Two ducted fans lie side by side in a tilting nacelle, and its underside needs a smooth outer skin; air loads are about 3 kPa, and 50 are needed a year. From the middle of the inlet, the fan axes lie 295 mm to each side, their 542 mm ducts end 490 aft, frames offer flanges 22 wide from 80 aft and up to 491 aft, the inlet lip ends at 80 with an outline 632 to each side and 337 down, and the exhaust nozzle ends at 900, where it reaches 513 to each side and 262 down. An upper cowl meets this one along the widest line, and at 130 aft and 295 down a 40 mm pivot enters from each side as far as 358 from the middle, with a locking screw at 380 that must be reached from below. Round each pivot a flap, the rear of the wing beside the nacelle, is bonded to this skin as far as 440 aft and tilts with it.

The skin shapes the air and carries only the two flaps, about 190 N each at 3 kPa, so I make it 0.5 mm 5052-H32, pressed from a laser-cut blank, trimmed, drilled and painted. One form serves all 50.

It runs 820 mm from the lip to the nozzle's end in one piece. Between the two ducts it rises into a valley, 112 mm deep at the front and gone by 680 aft. This saves frontal area where no duct needs the room, and the curve stiffens the thin sheet.

108 M4 screws hold it, in three flanges and along both long edges, so it can be taken off, flaps and all, once the pivots are drawn. They stand at most 60 mm apart. With only four in each frame flange, the inner two would stand over 500 mm apart, and between them suction would buckle the thin edge off the front flange at well under 1 kPa, not 3, so the airstream could tear the cowl open. Only under each flap, where no key reaches, does the front flange go without, for some 190 mm: a screw stands close to either side, the skin between bulges outward, so that suction pulls it taut, and the flap stiffens it.

The frames leave the last 409 mm unheld, so the third flange sits between nozzle and cowl at 800 aft. As the end is almost flat, a 1.5 mm sheet of the same alloy, bent to suit, is bonded inside from under that flange to 880. Bare, the last 100 mm would bend out by tens of millimetres at 3 kPa; with the sheet, by about 1. The model shows skin and sheet as one, without the glue line.

The screws need nuts in other pieces. I ask the designers of the two frames for a press-in nut behind each screw, 28 in the front flange and 29 in the rear one. I ask the upper cowl's designer for 1.5 mm strips, bonded inside its long edges between the frames and on to the third flange, that reach 22 mm below the seam and hold 11 nuts an edge, with a gap from 299 to 304 aft, where the frame that carries the ducts reaches out to the skin. I ask the nozzle's designer for the third flange: 22 wide, centred at 800 aft, on a frame bonded round the nozzle, with 29 nuts for this cowl, and seated 2.2 mm under its outside to leave room for the sheet. Without all of these the cowl must not fly.

The pivots meet the skin at a slant. One round hole would have to be very large, so each side has two 58 mm holes, 31 mm apart across the nacelle, that merge into a slot. A 14 mm hole lets a key through to each locking screw.

The model, in build123d:

```python
"""Lower cowl."""

import math
from bisect import bisect
from functools import cache
from build123d import *

SIDES = (1, -1)
THIN_SKIN = 0.5
BOND = 0.15  # glue line
SEAM = 0.5  # between two fixed panels
FRAME_T = 1.2
DUCT_Z = (-310, 100)
MOUNT_Z = -123
FAN_PITCH = 590
INLET_Y = 5060
FAN_AFT = 180
COWL = [(80, 337, 337, -337, 68, 112, 0), (180, 340, 340, -340, 68, 86, 0), (320, 334, 332, -338, 63, 42, -2), (460, 318, 308, -328, 52, 8, -10), (680, 272, 243, -299, 25, 0, -28), (900, 219, 168, -263, 0, 0, -47)]
COWL_FULLNESS = 2.5  # of the lower corners, which blend into the wing
NACELLE_FRAME_T = 3
EDGE_SCREW_U, FLAP_US = 0.985, (0.52, 0.74)  # the screws along both long edges; between the latter two, under each flap, the front flange has none
END_FLANGE_AFT, END_SHEET = 800, (789, 880, 1.5)  # between nozzle and cowl; the sheet inside the cowl's end: from, to, thickness
NACELLE_FRAMES = dict(front=COWL[0][0], rear=FAN_AFT - MOUNT_Z - NACELLE_FRAME_T, base=FAN_AFT - DUCT_Z[0])
TILT_Y = 5190
LUG_X = 358
LUG_T = 44


def steps(first, last, count):
    return [first + (last - first) * k / count for k in range(count + 1)]


def place(origin, z=(0, 0, 1), x=None):
    return Location(Plane(origin, x_dir=x, z_dir=z))


def faired(rows):
    """A fair curve (a natural cubic spline) through rows, whose first column is its argument."""
    knots, n = [row[0] for row in rows], len(rows)
    h = [b - a for a, b in zip(knots, knots[1:])]
    columns = []
    for v in list(zip(*rows))[1:]:
        c, bend = [0.0] * n, [0.0] * n
        for i in range(1, n - 1):
            pivot = 2 * (h[i - 1] + h[i]) - h[i - 1] * c[i - 1]
            c[i] = h[i] / pivot
            bend[i] = (6 * ((v[i + 1] - v[i]) / h[i] - (v[i] - v[i - 1]) / h[i - 1]) - h[i - 1] * bend[i - 1]) / pivot
        for i in range(n - 2, 0, -1):
            bend[i] -= c[i] * bend[i + 1]
        columns.append((v, bend))

    def at(x):
        i = min(max(bisect(knots, x) - 1, 0), n - 2)
        b = (x - knots[i]) / h[i]
        a = 1 - b
        return [a * v[i] + b * v[i + 1] + ((a**3 - a) * m[i] + (b**3 - b) * m[i + 1]) * h[i] ** 2 / 6 for v, m in columns]

    return at


def crossing(test, low, high):
    """Where test, true at low, turns false on the way to high."""
    for _ in range(40):
        low, high = ((low + high) / 2, high) if test((low + high) / 2) else (low, (low + high) / 2)
    return low


def curve(points, closed=False):
    return Edge.make_spline([Vector(p) for p in points], periodic=closed, parameters=list(range(len(points) + closed)))


def outline(*runs):
    """A closed face from runs of points: a run of several is a spline, and straight lines link the runs."""
    edges = []
    for run, following in zip(runs, runs[1:] + runs[:1]):
        if len(run) > 1:
            edges.append(curve(run))
        if (Vector(run[-1]) - Vector(following[0])).length > 1e-6:
            edges.append(Edge.make_line(run[-1], following[0]))
    return Face(Wire(edges))


def normal(surface, u, v):
    return (surface(u + 1e-4, v) - surface(u - 1e-4, v)).cross(surface(u, v + 0.1) - surface(u, v - 0.1)).normalized()


def inside(surface, u, v, depth, plate=0, axis=Vector(0, 1, 0)):
    """The point at depth under a surface, in the same section; plate: the thickness of a square-cut rib centred there."""
    out = normal(surface, u, v)
    lean = out.dot(axis)
    return surface(u, v) - (out - axis * lean) * ((depth + abs(lean) * plate / 2) / (1 - lean**2))


def section_panel(surface, runs, vs, thickness):
    """A skin whose ends are square to y; runs: the values of u along each smooth stretch of its section."""
    def section(v):
        return outline(*[[surface(u, v) for u in us] for us in runs], *[[inside(surface, u, v, thickness) for u in us[::-1]] for us in runs[::-1]])

    with BuildPart() as skin:
        loft([section(v) for v in vs], clean=False)
    return skin.part


def bore(diameter, start, way, length):
    return Solid.make_cylinder(diameter / 2, length, Plane(start, z_dir=way))


cowl_lines = faired(COWL)
COWL_US = steps(-1, 1, 60)
PIVOT_AFT = TILT_Y - INLET_Y


def twin_outline(u, aft, row, up, fullness=2.0, inset=0.0):
    """Half of a twin duct's outline, from one widest line (u = -1) across the waist to the other; up: 1 the top, -1 the bottom."""
    reach, top, bottom, top_waist, bottom_waist, widest = row
    reach, height, waist = reach - inset, abs((top if up > 0 else bottom) - widest) - inset, top_waist if up > 0 else bottom_waist
    centre = FAN_PITCH / 2
    run = abs(u) * (centre + math.pi * (reach + height) / 4)
    if run < centre:
        x, z = run, height - waist * (1 + math.cos(math.pi * run / centre)) / 2
    else:
        turn = (run - centre) * 2 / (reach + height)
        swell = (abs(math.sin(turn)) ** fullness + abs(math.cos(turn)) ** fullness) ** (-1 / fullness)
        x, z = centre + reach * swell * math.sin(turn), height * swell * math.cos(turn)
    return Vector(math.copysign(x, u) * up, aft, widest + up * (z + SEAM / 2))


def lower_cowl(u, aft):
    return twin_outline(u, aft, cowl_lines(aft), -1, COWL_FULLNESS)


COWL_STATIONS = steps(COWL[0][0] + BOND, COWL[-1][0], 14)
SET_SCREW_X = LUG_X + LUG_T / 2
COWL_HOLES = [(58, 481), (58, 512), (14, SET_SCREW_X)]  # diameter and x: two for the pivot, and one for a key to its set screw


def cowl_holes():
    """Each is punched square to the skin."""
    for diameter, x in COWL_HOLES:
        spot = crossing(lambda u: lower_cowl(u, PIVOT_AFT).X > x, -1, 0)
        for side in SIDES:
            yield diameter, lower_cowl(side * spot, PIVOT_AFT), normal(lower_cowl, side * spot, PIVOT_AFT)


COWL_SCREW_AFTS = NACELLE_FRAMES["front"] + 13, NACELLE_FRAMES["base"] + FRAME_T - 13, END_FLANGE_AFT


def cowl_screws():
    """On the outside, with z pointing outward; at most 60 apart, save under the flaps."""
    (front, base, end), (inner, outer) = COWL_SCREW_AFTS, FLAP_US
    spots = [(u, front) for u in steps(-inner, inner, 17)] + [(side * u, front) for side in SIDES for u in steps(outer, EDGE_SCREW_U, 4)]
    spots += [(u, aft) for aft in (base, end) for u in steps(-EDGE_SCREW_U, EDGE_SCREW_U, 28)]
    spots += [(side * EDGE_SCREW_U, aft) for side in SIDES for aft in steps(front, base, 7)[1:-1] + steps(base, end, 6)[1:-1]]
    return [place(lower_cowl(u, aft), normal(lower_cowl, u, aft)) for u, aft in spots]


def end_sheet():
    """Stiffens the cowl's end; it is sunk into the skin, so that both make one solid."""
    (first, last, thickness), sunk = END_SHEET, THIN_SKIN / 2
    return section_panel(lambda u, aft: inside(lower_cowl, u, aft, sunk), [steps(-0.995, 0.995, 60)], steps(first, last, 3), thickness + sunk)


@cache
def make_lower_cowl():
    with BuildPart() as cowl:
        add(section_panel(lower_cowl, [COWL_US], COWL_STATIONS, THIN_SKIN), clean=False)
        add(end_sheet(), clean=False)
        add([at * bore(CLEARANCE[4], (0, 0, -3), (0, 0, 1), 6) for at in cowl_screws()], clean=False, mode=Mode.SUBTRACT)
        for diameter, at, out in cowl_holes():
            add(bore(diameter, at - out * 20, out, 40), clean=False, mode=Mode.SUBTRACT)
    return cowl.part


CLEARANCE = {3: 3.4, 4: 4.5, 5: 5.5, 6: 6.6, 8: 8.5, 10: 10.5}

result = make_lower_cowl()
```
